Ten equal plates balance a glass manipulator, five on each side. Measure from the front axle (back), the ground (up) and the centre line (out). Together they must give at least 450 kg m about the front axle, and two people must be able to lift one.

Each pack hangs on two 25 mm studs, at 985 back and 580 up, and at 1,470 back and 618 up. The studs are 149 long from a shoulder 82 out, and a washer on their ends must clamp the pack. Below turn two rear tyres, 456 in diameter and 180 wide, 240 apart between centres, steering 90° each way about an upright axis 1,320 back. The plates live outdoors and get knocked. That makes 1,500 a year.

The studs settle the thickness: five plates of 30 mm make 150, 1 mm more than the stud, so at full thickness the washer clamps them. But rolled plate may be 0.7 mm thin, and five such plates make 146.5: the washer then meets the stud first and leaves the pack up to 2.5 mm loose. So a pack that measures under 149.5 gets a plain M27 washer, 28 × 50 × 4, over each stud's end, beneath the clamping washer. Even the thinnest pack then reaches 150.5, 1.5 mm past the stud, and is clamped.

The outline goes where the tyres don't. Over the wheels the lower edge is at 486 mm, 30 above the tyres. Ahead of them the plate drops to 318. At that height a steered tyre reaches 297 mm from its axis, and the plate's nearest corner is 305 away. The slanting edge follows the tyre up from there.

Each plate weighs 40.2 kg, centred about 1.2 m behind the axle, so ten give about 480 kg m. Two 155 × 40 slots near the top edge are the handholds, and the 26 mm holes slip over the studs.

One such slot wouldn't serve two people: two gloved hands take about 200 mm, 45 more than it has. So each person has a slot, centred 1,043 and 1,343 back. They lie about 150 mm ahead of and behind the plate's centre of mass, so the two share the weight evenly and the plate doesn't tip.

Only the weight matters, so it is plain S235, plasma-cut from thick plate, drilled and powder-coated.

CAD program (CadQuery, mm):

```python
"""Counterweight. x runs back from the front axle and y up from the ground; z = 0 is the middle of the plate's thickness."""

import cadquery as cq

WEIGHT_T = 30
WEIGHT = [(835, 318, 18), (1026, 318, 15), (1088, 486, 125), (1592, 486, 18), (1592, 704, 18), (938, 704, 18)]
WEIGHT_GRIPS, WEIGHT_GRIP = [(1043, 664), (1343, 664)], (155, 40)  # a handhold for each of two people
WEIGHT_STUDS, WEIGHT_HOLE = [(985, 580), (1470, 618)], 26


def make_counterweight():
    weight = cq.Workplane("XY").polyline([(x, y) for x, y, r in WEIGHT]).close().extrude(WEIGHT_T / 2, both=True)
    for x, y, r in WEIGHT:
        weight = weight.edges(cq.selectors.NearestToPointSelector((x, y, 0))).fillet(r)
    return (
        weight.pushPoints(WEIGHT_GRIPS)
        .slot2D(*WEIGHT_GRIP)
        .pushPoints(WEIGHT_STUDS)
        .circle(WEIGHT_HOLE / 2)
        .cutBlind(WEIGHT_T / 2, both=True)
    )


result = make_counterweight()
```
